A satellite's 64 kg scanner hangs under a deck by the top edges of its two side plates. One foot joins each plate to the deck, so two are needed a year.

- Datum: the middle of the plate's top edge, which is 10 mm thick.
- The edge has M5 threads on its centreline at ±125 and ±425 mm.
- The deck has M6 threads 17 mm outboard of that line, at ±155 and ±375 mm.
- The scanner is offered up from below as a finished unit and must come down again, with a key reaching every deck screw.
- At 8 g each foot carries 2.5 kN, pulling away from the deck.
- The joint must sit flat, since the scanner's aim depends on it.

The foot has to be screwed to the plate first and to the deck second, so it carries two rows of holes. It is a plain bar, 34 x 950 x 12 mm, laser-cut from 6061-T6 plate and drilled in a jig.

The M5 screws go down into the plate's edge and are countersunk, so nothing stands above the face that meets the deck. The M6 screws go up from below, 17 mm outboard, where their 10 mm heads stand 7 mm clear of the plate.

That offset bends the bar: 2.5 kN x 17 mm, shared by four bolts over some 60 mm of bar each, is only about 7 MPa across the bar. Lengthwise the lever is longer, since an M5 screw stands up to 50 mm from the nearest M6: a quarter of the load, 625 N x 50 mm, on the 27.4 mm of bar left beside an M6 hole is about 48 MPa. 6061-T6 yields near 275 MPa, so the bar holds with ease. The 12 mm thickness serves stiffness and leaves about 9 mm of metal under the M5 heads. The two rows are staggered lengthwise, so no section is cut by both.

The model, in OpenSCAD:

```openscad
// Scanner rail.

$fn = 96;
eps = 0.01;

CLEARANCE = [[2.9, 3.4], [3, 3.4], [4, 4.5], [5, 5.5], [6, 6.6], [8, 9]];
SUNK_HEAD = 2.24;
SCANNER_RAIL = [34, 950, 12];
RAIL_BOLT_OUT = 17;
RAIL_BOLT_YS = [-375, -155, 155, 375];
SCANNER_SCREW_YS = [-425, -125, 125, 425];

module slab(w, l, t, r) {
    linear_extrude(t)
        offset(r)
            square([w - 2 * r, l - 2 * r], center = true);
}

module clearance(size, grip) {
    translate([0, 0, -eps])
        cylinder(h = grip + 2 * eps, d = lookup(size, CLEARANCE));
}

// A screw hole with the head toward +z.
module countersunk(size, grip) {
    sink = (SUNK_HEAD - 1) * size / 2;
    clearance(size, grip);
    // The 45 degree cone runs on past the face.
    translate([0, 0, grip - sink])
        cylinder(h = sink + eps, r1 = size / 2, r2 = SUNK_HEAD * size / 2 + eps);
}

module rail() {
    w = SCANNER_RAIL[0];
    l = SCANNER_RAIL[1];
    t = SCANNER_RAIL[2];
    difference() {
        translate([RAIL_BOLT_OUT / 2, 0, 0])
            slab(w, l, t, 4);
        for (y = SCANNER_SCREW_YS)
            translate([0, y, 0])
                countersunk(5, t);
        for (y = RAIL_BOLT_YS)
            translate([RAIL_BOLT_OUT, y, 0])
                clearance(6, t);
    }
}

rail();
```
